Inside an unmanned helicopter's tapered aluminium boom runs the tail rotor's drive shaft. It needs a support about 0.3 m behind the boom's root.

- Datum: the boom's axis and this part's front face. The boom is 135.9 mm wide inside there and narrows aft by 0.059 mm for each millimetre.
- Bearing: 28 mm outside, 7 mm wide, from 1 to 8 mm behind the front face, fixed on the shaft, which turns at 3,325 rpm.
- For service the shaft is drawn out aft with the bearing on it, and pushed back in blind.
- The bearing must not rattle or fret in its seat. The load on it is only about 10 N.
- A 3 mm cable runs along the boom 58 mm below the axis. It must be held away from the shaft and not chafe.
- Nobody can reach inside once the boom is closed. Ten a year.

With no access for screws, the support is a disc bonded into the boom. Its rim is turned to the boom's own taper, 135.7 to 135.0 mm over 12 mm of width, with 0.1 mm left for glue all round. As the boom narrows aft, the disc goes in from the root. Pushed until it jams, it would sit 3.4 mm too far aft, with no room for glue and the O-ring at the bearing's edge. So it is pushed in with a rod whose collar stops at the boom's root, which sets the disc's front face 306 mm in.

The bearing slides into a 28.1 mm bore. A groove in the bore holds an O-ring of 1.5 mm cord, which grips the outer ring, takes up the play and still lets it draw out. The bore's aft mouth is chamfered by 1 mm to guide the bearing in blind.

The load is tiny, so weight decides the rest. Inside the rim the disc is 9 mm thick, and six 37 mm holes leave spokes 4 mm wide at their narrowest. An 8 mm hole, 58 mm from the axis, takes a grommet for the cable. It is turned from 6061-T6 plate, then the holes are milled.

The model, in OpenSCAD:

```openscad
/*
Front carrier. On the part, z runs aft from the front face along the boom's axis, and x points up.

The x that the functions take is a place along the boom, measured aft from the rotor mast; the boom's root is at BOOM_X.
*/

$fn = 192;

POD_END = 322;
BULKHEAD_T = 12;
O_RING_GROOVE = 2;
O_RING_DEPTH = 1.15;
BOOM_X = POD_END + BULKHEAD_T;
BOOM_L = 1644;
BOOM_ROOT_D = 157;
BOOM_TIP_D = 60;
BOOM_WALL = 1.5;
BOND = 0.1;
CARRIER_X = 640;
CARRIER_W = 12;
CARRIER_HUB = 9;
CARRIER_BORE = 28.1;
CABLE_BUSH_D = 8;
LEAD_IN = 1;  // at the mouth of a bore that takes a seal, a bearing or a bush
EPS = 0.01;

function unit(v) = v / norm(v);

// Half the section of a turned piece from (diameter, z) corners, counter-clockwise, its square outer corners chamfered.
module lathe_section(points, edge = 0.3) {
    corners = [for (p = points) [p[0] / 2, p[1]]];
    n = len(corners);
    polygon([
        for (i = [0 : n - 1])
            let (
                here = corners[i],
                a = here - corners[(i + n - 1) % n],
                b = corners[(i + 1) % n] - here,
                square_corner = cross(unit(a), unit(b)) > 0.99 && min(norm(a), norm(b)) > 2.4 * edge
            )
            each square_corner ? [here - unit(a) * edge, here + unit(b) * edge] : [here]
    ]);
}

// The boom's diameter at x.
function boom_d(x, inset = 0) =
    round(100 * (BOOM_ROOT_D + (BOOM_TIP_D - BOOM_ROOT_D) * (x - BOOM_X) / BOOM_L - 2 * inset)) / 100;

function boom_seat(x) = boom_d(x, BOOM_WALL + BOND);

function lead_hole_r(x) = round(boom_seat(x)) / 2 - 10;

module carrier_blank(x) {
    rim = round(boom_seat(x)) - 5;
    rotate_extrude()
        lathe_section([
            [CARRIER_BORE, 0],
            [boom_seat(x), 0],
            [boom_seat(x + CARRIER_W), CARRIER_W],
            [rim, CARRIER_W],
            [rim, CARRIER_HUB],
            [CARRIER_BORE + 2 * LEAD_IN, CARRIER_HUB],
            [CARRIER_BORE, CARRIER_HUB - LEAD_IN]
        ]);
}

module carrier(x) {
    rim = round(boom_seat(x)) - 5;
    hole_r = round((boom_seat(x) + 28) / 4);
    hole_d = min(hole_r - 4, floor((rim - 28) / 2) - 8);

    difference() {
        carrier_blank(x);

        translate([0, 0, (CARRIER_HUB - O_RING_GROOVE) / 2])
            cylinder(d = CARRIER_BORE + 2 * O_RING_DEPTH, h = O_RING_GROOVE);

        for (k = [0 : 5])
            rotate([0, 0, 30 + 60 * k])
                translate([hole_r, 0, -EPS])
                    cylinder(d = hole_d, h = CARRIER_W + 2 * EPS);

        translate([-lead_hole_r(x), 0, -EPS])
            cylinder(d = CABLE_BUSH_D, h = CARRIER_W + 2 * EPS);
    }
}

carrier(CARRIER_X);
```
